Pressing this visible button releases the top cover of a pool cleaner; pushing the cover shut must latch it again. Measure from its pivot, a 3 mm cross pin.

- Ears that hold the pin leave 23.6 mm between them.
- The opening in the cover runs from 3.6 mm behind to 20.6 mm ahead of the pivot, 57.5 mm wide at the rear and 47 at the front. The cover's surface is 4 mm above the pivot at 6 mm ahead, and falls forward at about 29°.
- The catch is a fixed tongue 12 mm wide, ramped on top. Its tip lies 5.5 mm ahead and 34 mm below, and its underside rises forward at 14°.
- Travel is 13°, limited by the pin's carrier.
- A coil spring, 7 mm across, pushes up 15 mm ahead of the pivot, its top 6.5 mm below.
- Wet fingers and sun. 30,000 a year.

I make button and hook one rocker, so pressing the front edge swings the hook back with no link between. At the tongue, 34 mm down, 13° moves it nearly 8 mm, well clear of the tip.

The hook is a flat arm 22 mm wide and 2.4 mm thick at its foot, with an eye 14 mm wide that drops over the tongue. The eye's lower edge slopes at the tongue's 14°, so a pull on the cover draws the hook further in. The arm's foot is bevelled in front, where it meets the tongue's ramp on closing.

ABS moulds cleanly and takes paint, which this piece needs because it is seen. The plate follows the cover's surface and stands 0.6 mm proud, so a finger finds it. A small peg underneath centres the spring.

The model, in CadQuery:

```python
"""Latch button, drawn where it stands in the cleaner: X forward, Y left, Z up. The origin is on the floor under the rear axle; the pivot lies at x 274, z 235."""

import math
import cadquery as cq

DRAFT = 1
DEEP_DRAFT = 0.6  # deep walls
SKIN = 2.5  # wall of the covers
TOP_ROWS = [(-60, 273, 63, 270, 80, 256, 253.5, 250), (0, 277.5, 67, 274, 83, 260, 255, 250), (60, 281, 70, 276, 86, 262, 255, 249), (120, 279, 68, 273, 84, 259, 252.5, 246.5),
            (180, 271, 65, 266, 81, 253.5, 247, 241.5), (235, 257.5, 63, 252.5, 81, 244.5, 237, 231), (280, 239, 62, 235.5, 81, 230.5, 222.5, 216), (322, 210, 62, 207, 81, 203.5, 197, 191.5)]
SHOULDER_Y = 130
HUMP_R = 8
HINGE_PIN_D = 3
NOSE_WALL = 3
NOSE_X = 284
GRIP = [(205, 270, 330, 95, 2, 0), (192, 300, 349, 91, 9, 4), (165, 307.5, 335, 70, 9, 2), (153, 312, 349, 77, 16, 3)]  # steps of the hand grip in the nose, the fixed part ahead of the cover that bears the tongue: floor z, rear x, front x, half width, corner, blend
BUTTON = [(271, -28), (294, -23), (294, 23), (271, 28)]
BUTTON_R = 4
LATCH_AXIS = (274, 235)
LATCH_ARM_X, LATCH_HALF, LATCH_END_Z, LATCH_EYE_TOP = (279, 282), 11, 196, 210
HOOK_ANGLE = 14
HOOK_PLAY = 0.6
FOOT_LEAD = (1.9, 3.6)
LATCH_FRAME_Z = 215
TONGUE_HALF = 6
SPRING_X = 289
SPRING_D = 7
SPRING_WIRE = 0.6
SPRING_FITTED = 11


def tan(degrees):
    return math.tan(math.radians(degrees))


def drafted_block(x0, x1, y0, y1, z0, z1):
    """A block that measures x0 to x1 and y0 to y1 at z0 and widens toward z1 by the deep draft."""
    grow = 2 * (z1 - z0) * tan(DEEP_DRAFT)
    return (
        cq.Workplane("XY", origin=((x0 + x1) / 2, (y0 + y1) / 2, z1))
        .workplane(invert=True)
        .rect(x1 - x0 + grow, y1 - y0 + grow)
        .extrude(z1 - z0, taper=DEEP_DRAFT)
    )


def across(points, half):
    """A side outline (x, z) drawn across the robot."""
    return cq.Workplane("XZ").polyline(points).close().extrude(half, both=True)


def top_skin(inset=0):
    """The crowned top with its hump, which fades toward the nose."""
    line, arc = cq.Edge.makeLine, cq.Edge.makeThreePointArc
    sections = []
    for k, (x, crown, hump_y, hump_z, foot_y, foot_z, shoulder, edge) in enumerate(TOP_ROWS):
        before, after = TOP_ROWS[max(k - 1, 0)], TOP_ROWS[min(k + 1, len(TOP_ROWS) - 1)]
        down = inset * math.hypot(1, (after[1] - before[1]) / (after[0] - before[0]))
        shift = inset * (hump_z - foot_z) / 40
        half = [(hump_y - shift, hump_z), (foot_y - shift, foot_z), (SHOULDER_Y, shoulder), (SHOULDER_Y + 30, edge), (SHOULDER_Y + 30, 170)]
        left, right = ([cq.Vector(x, s * y, z - down) for y, z in half] for s in (1, -1))
        edges = [
            arc(right[0], cq.Vector(x, 0, crown - down), left[0]),
            line(left[0], left[1]),
            arc(left[1], left[2], left[3]),
            line(left[3], left[4]),
            line(left[4], right[4]),
            line(right[4], right[3]),
            arc(right[3], right[2], right[1]),
            line(right[1], right[0]),
        ]
        section = cq.Face.makeFromWires(cq.Wire.assembleEdges(edges))
        for corners, r in (((left[0], right[0]), HUMP_R - inset), ((left[1], right[1]), HUMP_R + inset)):
            vertices = [min(section.Vertices(), key=lambda v: (v.Center() - corner).Length) for corner in corners]
            section = section.fillet2D(r, vertices)
        sections.append(section.outerWire())
    return cq.Solid.makeLoft(sections)


def hook_z(x):
    """The underside of the nose's tongue."""
    return GRIP[0][0] - NOSE_WALL + (x - NOSE_X) * tan(HOOK_ANGLE)


x, z = LATCH_AXIS
(rear, front), seat = LATCH_ARM_X, LATCH_FRAME_Z + SKIN + SPRING_FITTED

# the button, a piece of the crowned skin
button = (
    cq.Workplane("XY", origin=(0, 0, 220))
    .polyline(BUTTON)
    .close()
    .extrude(35)
    .edges("|Z")
    .fillet(BUTTON_R)
    .intersect(cq.Workplane(obj=top_skin(-0.6)))
    .cut(cq.Workplane(obj=top_skin(SKIN - 0.6)))
)

# arm, hinge lugs and spring boss, which end within the skin
arm = drafted_block(rear + 0.3, front - 0.3, -LATCH_HALF, LATCH_HALF, LATCH_END_Z, 245)
lug = across([(x - 2.6, z - 2), (x - 1, z - 3.3), (rear + 1, z - 6), (rear + 1, 246), (x - 2.8, 246)], 20).intersect(
    drafted_block(x - 5, front, LATCH_HALF - 3, LATCH_HALF - 0.3, z - 7, 247)
)
boss_r = (SPRING_D + 0.6) / 2
boss = cq.Solid.makeCone(boss_r, boss_r + (240 - seat) * tan(DRAFT), 240 - seat, cq.Vector(SPRING_X, 0, seat), cq.Vector(0, 0, 1))
inner = (
    arm.union(lug)
    .union(lug.mirror("XZ"))
    .union(cq.Workplane(obj=boss))
    .intersect(cq.Workplane(obj=top_skin(0.7)))
)

# spigot inside the spring
spigot_r = (SPRING_D - 2 * SPRING_WIRE - 0.4) / 2
spigot = cq.Solid.makeCone(spigot_r, spigot_r - 3 * tan(DRAFT), 3, cq.Vector(SPRING_X, 0, seat), cq.Vector(0, 0, -1))

wide, high = FOOT_LEAD
lead = across([(front - wide, LATCH_END_Z), (front - wide, LATCH_END_Z - 1), (front, LATCH_END_Z - 1), (front, LATCH_END_Z + high)], 20)
eye = across(
    [
        (rear - 1, hook_z(rear - 1) - HOOK_PLAY),
        (front + 1, hook_z(front + 1) - HOOK_PLAY),
        (front + 1, LATCH_EYE_TOP),
        (rear - 1, LATCH_EYE_TOP),
    ],
    TONGUE_HALF + 1,
)
pin = cq.Workplane("XZ", origin=(x, 0, z)).circle((HINGE_PIN_D + 0.25) / 2).extrude(20, both=True)
core = cq.Workplane("XY", origin=(SPRING_X, 0, seat - 3)).circle(2.4 / 2).extrude(5)

result = (
    button.union(inner)
    .union(cq.Workplane(obj=spigot))
    .cut(lead)
    .cut(eye)
    .cut(pin)
    .cut(core)
)
```
